The water cannon bolts down onto this piece, which also ends the feed pipe. Heights are from the joint face, with down negative.

- Above: an aluminium flange to DN80 PN16, 200 mm across, with eight M16 studs on a 160 mm circle, the first at 22.5°. Its bore is 72. A spigot of 83.9 reaches down to -4 and seals on a 78 × 2.5 O-ring beneath it.
- Below: a stainless 304 elbow, 114.3 × 3, whose mouth is at -38.
- Around: a stainless 304 plate from -12 to -2, with a 200.4 mm hole, which takes the load into the hull.

The pressure is 14 bar. The jet's recoil is 4.5 kN, 275 mm above the face. Fresh or dirty water stands inside between calls. One per robot, 120 a year.

Pipe and plate are both 304 and are welded on, so this is 304 too, turned from thick tube.

The recoil gives 4.5 kN × 0.275 m = 1.24 kN m, or 3.9 kN on the worst stud. Pressure on the 84 mm recess adds 1.0 kN. Eight M16 threads through an 18 mm flange carry 4.9 kN each with ease.

The rim is 200 mm, to fit the plate's hole with a small welding gap. Below it the neck tapers to 114.3 × 3 at -38, so the elbow meets a wall of its own thickness and is butt-welded.

The bore narrows in one cone from 108.3 to 72 mm, ending at -9, so the water meets no step on its way into the cannon. The recess is 84 mm wide and 6 deep. The spigot fills 4 of that, which leaves 2 mm for the 2.5 mm O-ring and squeezes it by a fifth.

The part in build123d (millimetres):

```python
"""Riser flange. A weld-neck flange that narrows the bore to the monitor's; z = 0 is its face."""

import math
from build123d import *

MONITOR_Z = 660
PIPE_D, PIPE_T, PIPE_Z, ELBOW_R = 114.3, 3, 520, 102  # DN100, EN 10253 short elbow
FLANGE_D, FLANGE_PCD, FLANGE_T = 200, 160, 18  # outside and bolt circle to EN 1092 DN80 PN16, whose own thickness is 20
WATERWAY = 72
JOINT_PILOT = 84
JOINT_DEPTH = 6


def polar(radius, degrees):
    return radius * math.cos(math.radians(degrees)), radius * math.sin(math.radians(degrees))


def circle_of(diameter, count, start=0):
    return [polar(diameter / 2, start + 360 * k / count) for k in range(count)]


def outline(plane, points):
    """A sketch through corner points; a third value rounds that corner."""
    corners = [Vector(p[0], p[1]) for p in points]
    if sum(a.cross(b).Z for a, b in zip(corners, corners[1:] + corners[:1])) < 0:
        points, corners = points[::-1], corners[::-1]
    turns = []
    for k, (point, corner) in enumerate(zip(points, corners)):
        back, on = (corners[k - 1] - corner).normalized(), (corners[(k + 1) % len(corners)] - corner).normalized()
        radius, half = point[2] if len(point) > 2 else 0, math.radians(back.get_angle(on)) / 2
        leg = radius / math.tan(half)
        turns.append((corner + back * leg, radius and corner + (back + on).normalized() * (radius / math.sin(half) - radius), corner + on * leg))
    with BuildSketch(plane) as sketch:
        with BuildLine():
            for k, (start, middle, end) in enumerate(turns):
                if (start - turns[k - 1][2]).length > 1e-6:
                    Line(turns[k - 1][2], start)
                if isinstance(middle, Vector):
                    ThreePointArc(start, middle, end)
        make_face()
    return sketch.sketch


def half_section(points, plane=Plane.XZ):
    """The half section of a turned piece through (radius, z) points; a third value chamfers that corner."""
    corners, broken = [Vector(p[0], p[1]) for p in points], []
    for k, (point, corner) in enumerate(zip(points, corners)):
        neighbours = (corners[k - 1], corners[(k + 1) % len(corners)])
        broken += [corner + (n - corner).normalized() * point[2] for n in neighbours] if len(point) > 2 else [corner]
    return outline(plane, [(p.X, p.Y) for p in broken])


def drill(plane, points, diameter, depth):
    """Holes into the active part, from plane against its normal."""
    with Locations(*[plane.location * Pos(*p) for p in points]):
        Cylinder(diameter / 2, depth, align=(Align.CENTER, Align.CENTER, Align.MAX), mode=Mode.SUBTRACT)


def top(z):
    return Plane.XY.offset(z)


neck, thick, pipe = PIPE_Z + ELBOW_R - MONITOR_Z, -FLANGE_T, PIPE_D / 2
with BuildPart() as flange:
    revolve(half_section([(pipe - PIPE_T, neck), (pipe, neck), (pipe + 9.8, thick - 4), (pipe + 9.8, thick), (FLANGE_D / 2, thick, 1), (FLANGE_D / 2, 0, 1),
                          (JOINT_PILOT / 2, 0, 0.5), (JOINT_PILOT / 2, -JOINT_DEPTH), (WATERWAY / 2, -JOINT_DEPTH), (WATERWAY / 2, -JOINT_DEPTH - 3)]), Axis.Z)
    drill(top(0), circle_of(FLANGE_PCD, 8, 22.5), 16, -thick)

result = flange.part
```
